This is the upper wall of a lute's four-sided frame, 100 a year. Datum: the frame's centre in the front rim's plane; x right, y back, z toward the neck.

The frame is 100 mm deep. Its sides bow out with 345 mm radius in plan and 110 mm from front to back. The neck's heel seats on your crest at z = 120.5; the side walls crest at x = ±111. Each mitre takes two 6 × 20 mm dowels, 17 mm in from the outer corner, at y = 35 and 65.

A wooden spike passes through at x = 0. It is 20 mm wide with 4.5 mm corners. Its front is straight at y = 21. At z = 121 its back is at y = 43, and it thins by 1 in 25 below. It must hold without shake, yet pull out by hand, in dry and humid rooms.

A strap button sits at x = 68.7, y = 38.5, tilted 11.5° right and 6° forward; its 3 mm screw enters 15 mm. Skins glued over the rims pull inward with 5 N/mm in front and 7 N/mm behind.

The skins' pull sets the wall. Taken as a straight beam over 190 mm, 12 N/mm gives 54 N m. At the spike's hole, (100 − 23) × 20²/6 = 5,100 mm³ remains, so the stress is about 11 MPa. The bow and the glued corners lower it. Rosewood with its grain lengthwise carries that with a wall of 19 mm at the rims and 21 mm at the belly.

The stave is mitre-sawn, then routed inside and out. The rims' outer edges are rounded by 3 mm for the film. The dowel holes are 10.5 mm deep, half a dowel each.

The spike's hole follows its wedge but is set to bite 1.2 mm from home, a grip of 0.048 mm. It grips only over the outer 6 to 10 mm and is 0.5 mm clear further in, which leaves a short land to fit. Its sides have 0.15 mm of play each for swelling. Along its own grain the stave hardly swells, while a flat-sawn spike that goes from a room at 50% humidity to one at 75% takes up some 5% of moisture and widens by 5 × 0.19% × 20 = 0.19 mm, against 0.3 mm in all; with 0.06 mm a side, 0.12 mm in all, it would jam. The wedge still grips the spike front to back, but only if the growth rings of both lie the same way. Across the rings rosewood swells by 0.09% for each 1% of moisture, along them by 0.19%; a mismatch would loosen or tighten the fit by 5 × 0.10% × 22 = 0.11 mm, more than the grip. So the spike must be sawn with its rings lying as the stave's do. Since the router's scatter of about 0.1 mm exceeds that grip, the router leaves 0.3 mm on the back wall, which is then milled to its own spike. The model below shows neither the 0.3 mm left on the back wall nor the lie of the rings. The button's pilot hole is 2.1 mm wide and 16 mm deep. Varnish stays off the glue faces and the fit.

The part in CadQuery (millimetres):

```python
"""Neck stave."""

from math import sqrt
import cadquery as cq

GLUE = 0.05
DRAW = 1.2  # the spike's wedge bites so far from home; waxed, it closes with 100 to 140 N
HALF_WIDE, HALF_LONG, PLAN_R, BARREL_R, RIM_R = 111, 120.5, 345, 110, 3
DEEP, RIM, WALL = 100, 19, 21
DOWEL_D = 6
DOWEL_IN = 17
DOWEL_HOLE = 10.5
DOWEL_Y = (35, 65)
BUTTON_H = 10
BUTTON_AT = (11.5, 6)
SPIKE_Y, SPIKE_W, SPIKE_H, SPIKE_R, SPIKE_TAPER = 32, 20, 22, 4.5, (90, -110)
SPIKE_ROOT = 121
WEDGE = 1 / 25
SPIKE_PLAY = 0.15  # a side: a flat-sawn spike widens by 0.19 in a humid room
SPIKE_LAND, SPIKE_RELIEF = 10, 0.5  # the stave grips it so deep, and is clear of it further in
BUTTON_SCREW = (3, 25)
PILOT = 0.7
BUTTON_PILOT = BUTTON_SCREW[1] - BUTTON_H + 1


def sag(radius, half):
    return radius - sqrt(radius**2 - half**2)


def drilled(d, depth):
    """A drilled hole with its point, from z = 0 down."""
    return (
        cq.Workplane("XZ")
        .polyline([(0, 0), (0, -depth - 0.3 * d), (d / 2, -depth), (d / 2, 0)])
        .close()
        .revolve(360, (0, 0, 0), (0, 1, 0))
        .val()
    )


RIM_AT = PLAN_R - sag(BARREL_R, DEEP / 2)  # the rim's outer edge, from the centre of the plan arc
BUTTON = (
    cq.Location((0, DEEP / 2, HALF_LONG - PLAN_R))
    * cq.Location((0, 0, 0), (0, 1, 0), BUTTON_AT[0])
    * cq.Location((0, 0, PLAN_R - BARREL_R))
    * cq.Location((0, 0, 0), (1, 0, 0), BUTTON_AT[1])
    * cq.Location((0, 0, BARREL_R))
)


def bowed(rim, belly, rim_r=0):
    """A stave's face as (y, distance from the centre of its plan arc)."""
    section = (
        cq.Sketch()
        .arc((0, rim), (DEEP / 2, belly), (DEEP, rim))
        .segment((DEEP, 0))
        .segment((0, 0))
        .close()
        .assemble()
    )
    if rim_r:
        section = section.vertices(">Y").fillet(rim_r)
    return section


def outside():
    return bowed(RIM_AT, PLAN_R, RIM_R)


def inside():
    return bowed(RIM_AT - RIM, PLAN_R - WALL)


def ring(reach, section):
    """The section carried all round the plan arc of the stave whose crest is at z = reach."""
    centre = (0, 0, reach - PLAN_R)
    return (
        cq.Workplane(cq.Plane(origin=centre, xDir=(0, 1, 0), normal=(-1, 0, 0)))
        .placeSketch(section)
        .revolve(360, (0, 0, 0), (1, 0, 0))
    )


def mitre(reach, other, side=1):
    """The plane of a stave's mitre: origin on the crest's corner, x running inward along it, z into the next stave."""
    own, next_ = cq.Vector(0, 0, reach - PLAN_R), cq.Vector(side * (other - PLAN_R), 0, 0)
    normal = (own - next_).normalized()
    inward = cq.Vector(side * normal.z, 0, -side * normal.x)
    corner = (own + next_) * 0.5 - inward * sqrt(PLAN_R**2 - (own - next_).Length ** 2 / 4)
    return cq.Plane(origin=corner, xDir=inward, normal=normal)


def dowel_seats(reach, other):
    return [
        cq.Location((0, y, 0)) * cq.Location(mitre(reach, other, side)) * cq.Location((DOWEL_IN, 0, 0))
        for side in (1, -1)
        for y in DOWEL_Y
    ]


def stave(reach, other):
    """A stave, crest toward +z, about the middle of the body: convex outside, hollowed inside, mitred and dowelled."""
    body = ring(reach, outside()).cut(ring(reach, inside()))
    for side in (1, -1):
        beyond = cq.Workplane(mitre(reach, other, side)).rect(4 * PLAN_R, 4 * PLAN_R).extrude(2 * PLAN_R)
        body = body.cut(beyond)
    for seat in dowel_seats(reach, other):
        body = body.cut(cq.Workplane(obj=drilled(DOWEL_D + GLUE, DOWEL_HOLE).moved(seat)))
    return body


def spike_section(z, slope, side=0.0, face=0.0):
    """The spike's square at z, or with play a hole for it. Its front is straight, and its back slopes from the root."""
    high = SPIKE_H + 2 * face + slope * (z - SPIKE_ROOT)
    return (
        cq.Sketch()
        .rect(SPIKE_W + 2 * side, high)
        .vertices()
        .fillet(SPIKE_R)
        .moved(cq.Location((0, high / 2 - SPIKE_H / 2 - face, z)))
    )


def spike_bar(ends, *section):
    return cq.Workplane("XY").placeSketch(*[spike_section(z, *section) for z in ends]).loft()


result = (
    stave(HALF_LONG, HALF_WIDE)
    .cut(spike_bar((SPIKE_TAPER[0], SPIKE_ROOT), WEDGE, SPIKE_PLAY).translate((0, SPIKE_Y, DRAW)))
    .cut(
        spike_bar((SPIKE_TAPER[0], HALF_LONG - SPIKE_LAND), 0, SPIKE_RELIEF, SPIKE_RELIEF)
        .translate((0, SPIKE_Y, 0))
    )
    .cut(
        cq.Workplane(
            obj=drilled(PILOT * BUTTON_SCREW[0], BUTTON_PILOT + 1).moved(BUTTON * cq.Location((0, 0, 1)))
        )
    )
)
```
